The turntable needs a connection panel for its power switch, 24 V jack and USB socket. Take the middle of the floor plate's edge, on its top face, as zero: x along the edge, z up.

The floor plate has M3 threads at x ±57, 10.5 mm in from the edge. The hood's wall has its inner face 1.5 mm outside that edge, with an opening 92 mm wide and 35 high above the plate, centred on x 0. A circuit board lies behind, from x -18 to 42, its front 2.5 mm in from the plate's edge, its top 9.6 mm up and its underside 8 mm up. Its front spacers begin 21 mm in from the edge. Its USB socket is at x 22, z 15, and needs an opening of 14 x 13.

The switch snaps into 19.2 x 13 and has a 21 x 15 bezel. The jack has an M8 thread and a 13 mm nut behind. Plugs are pushed in by hand. 150 a year.

An angle with one bend does the job: a front that carries the sockets, and a foot that takes the push of a plug. I cut it by laser from 1.5 mm DC01, which bends well, and powder coat it.

The foot is 16 mm deep, so it slips under the board and stops short of the spacers. The front is 124 mm wide and 40 high. It overlaps the hood's opening by 16 mm at each side and 5 above, so no gap shows.

The board fixes the USB opening. Switch and jack go to x -31 and -8, both 20 mm up. There the switch's body passes beside the board, and the jack's nut clears the board's top by about 3 mm. The lowest opening starts 5.5 mm above the bend, which keeps it from being pulled out of shape.

The part in build123d (millimetres):

```python
"""Panel. The origin is the centre of the floor plate's underside: the brief's zero lies at y 119, z 6, and the front looks to +y."""

from dataclasses import dataclass
from build123d import *

PITCH = {2: 0.4, 2.5: 0.45, 3: 0.5, 4: 0.7, 5: 0.8, 6: 1.0, 8: 1.25}
CLEAR = {2: 2.4, 2.5: 2.9, 3: 3.4, 4: 4.5, 5: 5.5, 6: 6.6, 8: 9}
COUNTERBORE = {2: 4.3, 2.5: 5, 3: 6, 4: 8}
SUNK_HEAD = 2.24  # ISO 10642 head, in diameters
UP, DOWN = (Align.CENTER, Align.CENTER, Align.MIN), (Align.CENTER, Align.CENTER, Align.MAX)


@dataclass(frozen=True, eq=False)
class Holes:
    """Like holes. Each place is a mouth, with its z pointing out of the metal."""
    at: list
    d: float
    depth: float
    kind: str = "drilled"  # or "tapped", "reamed"
    through: bool = False
    counterbore: tuple = ()  # diameter, depth
    countersink: float = 0
    fine: float = 0

    @property
    def pitch(self):
        return self.fine or PITCH[self.d]

    @property
    def pilot(self):
        """Diameter and depth of the drill that goes before the tap or reamer."""
        if self.kind == "tapped":
            return self.d - self.pitch, self.depth + (0 if self.through else 3 * self.pitch)
        if self.kind == "reamed":
            return round(self.d - 0.2, 1), self.depth + (0 if self.through else 1.6)
        return self.d, self.depth

    def seats(self, lift=0):
        return [place * Pos(0, 0, lift) for place in self.at]


def clearance(at, d, depth, sunk=0, cone=False):
    return Holes(at, CLEAR[d], depth, through=True, counterbore=(COUNTERBORE[d], sunk) if sunk else (), countersink=round(SUNK_HEAD * d, 2) if cone else 0)


def spots(place, points):
    return [place * Pos(u, v) for u, v in points]


def level(z):
    return Pos(0, 0, z)


SHEET_T = 1.5
BEND_R = 1.5
DECK_W = 238
DECK_T = 6
PANEL_X = 0
PANEL_W = 124
PANEL_H = 40
PANEL_FOOT = 16
PANEL_Y = DECK_W / 2
PANEL_SCREWS_AT = [(PANEL_X + x, PANEL_Y - 10.5) for x in (-57, 57)]
SWITCH_AT, SWITCH_CUT, JACK_AT, JACK_D, USB_AT, USB_CUT = (PANEL_X - 31, 26), (19.2, 13), (PANEL_X - 8, 26), 8.2, (PANEL_X + 22, 21), (14, 13)


def side(y):
    return Plane.XZ.offset(-y)


def drill(*tables):
    for holes in tables:
        with Locations(*holes.at):
            Cylinder(holes.d / 2, holes.depth, align=DOWN, mode=Mode.SUBTRACT)
            if holes.pilot[1] > holes.depth:
                Cylinder(holes.pilot[0] / 2, holes.pilot[1], align=DOWN, mode=Mode.SUBTRACT)
            if holes.counterbore:
                Cylinder(holes.counterbore[0] / 2, holes.counterbore[1], align=DOWN, mode=Mode.SUBTRACT)
        if holes.countersink:
            with Locations(*holes.seats(1)):
                Cone(1, holes.countersink / 2 + 1, holes.countersink / 2, align=DOWN, mode=Mode.SUBTRACT)


def bend_section():
    """A quarter bend about the origin, between +x and +y."""
    with BuildSketch() as bend:
        Circle(BEND_R + SHEET_T)
        Circle(BEND_R, mode=Mode.SUBTRACT)
        Rectangle(10, 10, align=Align.MIN, mode=Mode.INTERSECT)
    return bend.face()


knee = BEND_R + SHEET_T
with BuildPart() as panel:
    extrude(Pos(PANEL_X, PANEL_Y - knee, DECK_T + knee) * Rot(0, 90, 0) * bend_section(), PANEL_W / 2, both=True)
    with Locations((PANEL_X, PANEL_Y - (PANEL_FOOT + knee) / 2, DECK_T)):
        Box(PANEL_W, PANEL_FOOT - knee, SHEET_T, align=UP)
    with BuildSketch(side(PANEL_Y)):
        with Locations((PANEL_X, DECK_T + (knee + PANEL_H) / 2)):
            Rectangle(PANEL_W, PANEL_H - knee)
        for at, cut in ((SWITCH_AT, SWITCH_CUT), (USB_AT, USB_CUT)):
            with Locations(at):
                Rectangle(*cut, mode=Mode.SUBTRACT)
        with Locations(JACK_AT):
            Circle(JACK_D / 2, mode=Mode.SUBTRACT)
    extrude(amount=SHEET_T)
    drill(clearance(spots(level(DECK_T + SHEET_T), PANEL_SCREWS_AT), 3, SHEET_T))

result = panel.part
```
